Datum: the flat rear face of the spindle's indexing hub; distances run rearwards.

- Job: turns with the spindle, stops it from moving forward, and keeps a loose 2 mm disc on the hub.
- Hub: 112 mm across, with a 70 mm bore free for 11 mm, and three M5 threads, 16 mm deep, equally spaced on an 88 mm circle.
- Disc: round the hub, 177 mm across, its rear face 0.2 mm in front of the datum.
- Index plunger: points at the axis from one side. Its tip comes to 82 mm from the axis, and its body reaches 0.8 mm behind the datum.
- Housing: a ground iron land, 183 to 200 mm across, faces rearwards at 6.8 mm. The recess round it is 200 mm in diameter.
- Machine table: at 13.8 mm when the head lies on its back.
- End float: 0.015 mm, to be restored after wear.
- Load: 1.5 kN on one side of the land; hand speed, oiled.
- A 55 mm bar passes through.
- 600 a year.

This is a plain bearing at hand speed against an iron land, so oiled cast iron will do. The plate is sand cast, turned, and ground on its land, pad and register.

A 160 mm pad seats on the hub and overlaps the loose disc by 24 mm all round; its edge stays 2 mm short of the plunger. It stands 6.815 mm forward of the bearing land, against 6.8 mm in the housing, and the difference is the float. Grinding the pad reduces the float, so the same face sets it at assembly and takes up later wear.

The rim is 199.6 mm across and runs 0.2 mm clear, so only the flat land bears. A register 5 mm long centres the plate in the 70 mm bore. The back face stays 1 mm above the table, and the three M5 heads are sunk 8 mm, which puts them 3 mm below that face. The bore is 62 mm, for the bar.

The part in OpenSCAD (millimetres):

```openscad
// Thrust plate. Z = 0 is the machine table and Z points forward; the pad, at PAD_Z = 13.8, seats on the brief's datum.

$fn = 360;

SCREW_HOLE = 5.5;  // M5
SCREW_HEAD = 8.5;
EDGE = 0.5;
REAR_R = 100;
REAR_Z = 7;
BORE_R = 31;
PILOT_R = 35;
PILOT_L = 5;
MASTER_Z = 16;
MASTER_BOLT_R = 44;
MASK_T = 2;
MASTER_HUB_L = MASK_T + 0.2;
// the rim runs clear, so that only the flat land bears
THRUST_R = REAR_R - 0.2;
THRUST_PAD_R = 80;
THRUST_SEAT = 9;
FLOAT = 0.015;  // set at assembly, and again after wear, by grinding the thrust plate's pad to suit

PAD_Z = MASTER_Z - MASTER_HUB_L;
LAND_Z = REAR_Z - FLOAT;
THRUST_PILOT = PILOT_R - 0.02;
THRUST_Z = 1;
PILOT_EDGE = 1;
TOP_Z = PAD_Z + PILOT_L;
eps = 0.01;

module hole(d, depth) {
    translate([0, 0, -depth])
        cylinder(d = d, h = depth);
}

module screw_seat(sunk, through) {
    hole(SCREW_HEAD + 1, sunk);
    hole(SCREW_HOLE, through);
}

module thrust_section() {
    polygon([
        // rim
        [THRUST_R - EDGE, THRUST_Z],
        [THRUST_R, THRUST_Z + EDGE],
        [THRUST_R, LAND_Z - EDGE],
        [THRUST_R - EDGE, LAND_Z],
        // pad
        [THRUST_PAD_R, LAND_Z],
        [THRUST_PAD_R, PAD_Z],
        // pilot
        [THRUST_PILOT, PAD_Z],
        [THRUST_PILOT, TOP_Z - PILOT_EDGE],
        [THRUST_PILOT - PILOT_EDGE, TOP_Z],
        // bore
        [BORE_R + EDGE, TOP_Z],
        [BORE_R, TOP_Z - EDGE],
        [BORE_R, THRUST_Z + EDGE],
        [BORE_R + EDGE, THRUST_Z]
    ]);
}

difference() {
    rotate_extrude()
        thrust_section();

    // screws enter from below
    rotate([180, 0, 0])
        for (a = [90, 210, 330])
            rotate([0, 0, a])
                translate([MASTER_BOLT_R, 0, 0])
                    screw_seat(THRUST_SEAT, PAD_Z + eps);
}
```
